This is the outer wall of a hand-held sample block whose metal core reaches 105 °C; fingers lift it by this wall. Datum: core centre, z 0 at its underside.

The core's flange top is at z 6, and the core, 105 x 69, rises to z 31 with 6 mm of foam round it. Four M3 screws at (±62.5,±18) run up from the flange into a top piece that sits at z 32. A 112 x 76 gasket passes through the middle at z 31.

The top's outline is 140 wide, y −53.5 to 57, or 61 beside a rear notch that narrows from 64 to 40 at y 44; corners R11. A frame 3.1 outside this outline must be overhung down to z −9. In the notch the frame holds a release button on a pin between two ears, together 26 wide; they start at y 46, rise to z −2 and must be cleared.

A clear lid lands at z 20, its inside 2.0 beyond the outline there and 1.7 at z 25.5. It has windows 10.5 x 2.8 centred at z 25.7, at (±49, front) and (both sides, y 35), and should snap on by about 0.6.

The screw posts stand on a flange at 105 °C, where ABS would soften. PC stays stiff, and is tough enough for the snaps. The shape is a moulding: a 2 mm wall, drafted, with a roof open in the middle for the gasket.

A wide skirt runs from z −9 to z 20 and covers the frame. There the wall steps in, which makes the ledge that the lid lands on. In the notch the skirt is cut away up to z −1, 29 wide, to clear the button's ears. Four posts, 7.6 mm at their ends, reach down to the flange, so the screws clamp through solid plastic and not across the hollow.

Four beads, 9 mm long, stand out from the step at z 25.5. Each reaches 2.3 mm beyond the outline where the lid's inside is at 1.7, which gives the 0.6 mm snap. A window under every bead lets the core form its underside without a slide. It cuts into the skirt too, and leaves about 1 mm of it at the ledge. Six small ribs centre the lid, two of them in the notch.

The model, in FreeCAD:

```python
"""Shroud. Heights count from the bench: the core's underside, z 0 in the brief, is at 134 here."""

import math
import FreeCAD as App
import Part
from FreeCAD import Vector


def four(x, y, about=(0, 0)):
    return [(about[0] + i * x, about[1] + j * y) for j in (-1, 1) for i in (-1, 1)]


FRAME_Z = 132
THIN = 2
PLATE_Z = 134
PIVOT_PIN = (3, 26)
BLOCK_W, BLOCK_FRONT, BLOCK_REAR, BLOCK_R = 140, -53.5, 57, 11
NOTCH_MOUTH, NOTCH_FLOOR = (32, 61), (20, 44)
SKIRT_Z = 125
LEDGE_Z = 154
SHROUD_Z = 166
SKIRT_OUT = 6.7
LEDGE_OUT = 3.5
STEP_OUT = (1.4, 0.9)
BEAD_L, BEAD_R, BEAD_OUT, BEAD_Z = 9, 1.4, 0.9, 159.5  # they snap 0.6 into windows of the lid, whose walls give 5 N per mm
BEAD_X, BEAD_Y, GUIDE_X = 49, 35, 31
CORE_R = 4
FLANGE_T = 6
BLOCK_SCREWS = four(62.5, 18)
GASKET = (112, 76, 1)


def frustum(low, high):
    return Part.makeLoft([low, high], True, True)


def rounded(points, radii, grow, z):
    """A counterclockwise polygon with rounded corners, grown all round."""
    corners = [Vector(x, y, z) for x, y in points]
    arcs = []
    for i, (p, r) in enumerate(zip(corners, radii)):
        a = (p - corners[i - 1]).normalize()
        b = (corners[(i + 1) % len(corners)] - p).normalize()
        n1, n2 = Vector(a.y, -a.x, 0), Vector(b.y, -b.x, 0)  # outward normals of the two sides
        reach = r if a.cross(b).z > 0 else -r
        centre = p - (n1 + n2) * (reach / (1 + n1.dot(n2)))
        middle = (n1 + n2).normalize()
        arcs.append([centre + n * (reach + grow) for n in (n1, middle, n2)])
    edges = []
    for i, arc in enumerate(arcs):
        edges.append(Part.Arc(*arc).toShape())
        edges.append(Part.LineSegment(arc[2], arcs[(i + 1) % len(arcs)][0]).toShape())
    return Part.Wire(edges)


def peg(d, at, root, tip, draft=1):
    """An upright round boss, or a core pin, d across at its tip."""
    wide = d / 2 + abs(tip - root) * math.tan(math.radians(draft))
    return Part.makeCone(wide, d / 2, abs(tip - root), Vector(*at, root), Vector(0, 0, tip - root))


def rib(size, at, root, tip, draft=0.6, r=0.3):
    """An upright rib or pad with this size at its tip."""
    more = abs(tip - root) * math.tan(math.radians(draft))
    x, y = at
    w, h = size[0] / 2, size[1] / 2
    points = [(x - w, y - h), (x + w, y - h), (x + w, y + h), (x - w, y + h)]
    return frustum(rounded(points, [r] * 4, more, root), rounded(points, [r] * 4, 0, tip))


def block_plan(grow, z):
    """The block's top seen from above, with the notch for the release button, grown all round."""
    half = [(BLOCK_W / 2, BLOCK_FRONT), (BLOCK_W / 2, BLOCK_REAR), NOTCH_MOUTH, NOTCH_FLOOR]
    radii = [BLOCK_R, BLOCK_R, 5, 9]
    return rounded(half + [(-x, y) for x, y in half[::-1]], radii + radii[::-1], grow, z)


def block_band(grow_low, low, grow_high, high):
    return frustum(block_plan(grow_low, low), block_plan(grow_high, high))


def location(x, y, angle=0):
    return App.Placement(Vector(x, y, 0), App.Rotation(Vector(0, 0, 1), angle))


def placed(shape, place):
    return shape.transformed(place.toMatrix())


SNAPS = [location(x, BLOCK_FRONT) for x in (-BEAD_X, BEAD_X)] + [location(side * BLOCK_W / 2, BEAD_Y, 90 * side) for side in (-1, 1)]
GUIDES = ([location(x, BLOCK_FRONT) for x in (-GUIDE_X, GUIDE_X)] + [location(side * BLOCK_W / 2, 0, 90 * side) for side in (-1, 1)]
          + [location(x, NOTCH_FLOOR[1], 180) for x in (-10, 10)])  # the last two keep the front beads engaged


def shroud_openings():
    holes = [peg(3.3, p, PLATE_Z + FLANGE_T - 1, SHROUD_Z + 1, 0.5) for p in BLOCK_SCREWS]
    holes += [placed(rib((BEAD_L + 0.6, 1.6), (0, -BEAD_OUT - 0.75), PLATE_Z, BEAD_Z), place) for place in SNAPS]  # a window under each bead
    return holes + [rib([s + 1 for s in GASKET[:2]], (0, 0), SHROUD_Z - THIN - 1, SHROUD_Z + 1, 1, CORE_R + 3),
                    rib((PIVOT_PIN[1] + 3, 12), (0, NOTCH_FLOOR[1] + 7), SKIRT_Z - 1, FRAME_Z + 1, 3)]


def shroud_body(depth=0):
    skirt = block_band(SKIRT_OUT - depth, SKIRT_Z, LEDGE_OUT - depth, LEDGE_Z - depth)
    step = block_band(STEP_OUT[0] - depth, LEDGE_Z - depth, STEP_OUT[1] - depth, SHROUD_Z - depth)
    return skirt.fuse(step).removeSplitter()


shroud = shroud_body().cut(shroud_body(THIN))
ribs = [placed(rib((2.5, 1.2), (0, -0.6), LEDGE_Z - 0.5, SHROUD_Z - 1, 2.6), place) for place in GUIDES]  # ribs that centre the lid, 0.25 clear of it
bosses = [peg(7.6, p, SHROUD_Z - 1, PLATE_Z + FLANGE_T, 0.6) for p in BLOCK_SCREWS]
shroud = shroud.fuse(ribs + bosses).removeSplitter()
shroud = shroud.cut(shroud_openings())
bead = Part.makeCylinder(BEAD_R, BEAD_L, Vector(-BEAD_L / 2, -BEAD_OUT, BEAD_Z), Vector(1, 0, 0))
shroud = shroud.fuse([placed(bead, place) for place in SNAPS]).removeSplitter()

result = shroud
Part.show(result)
```
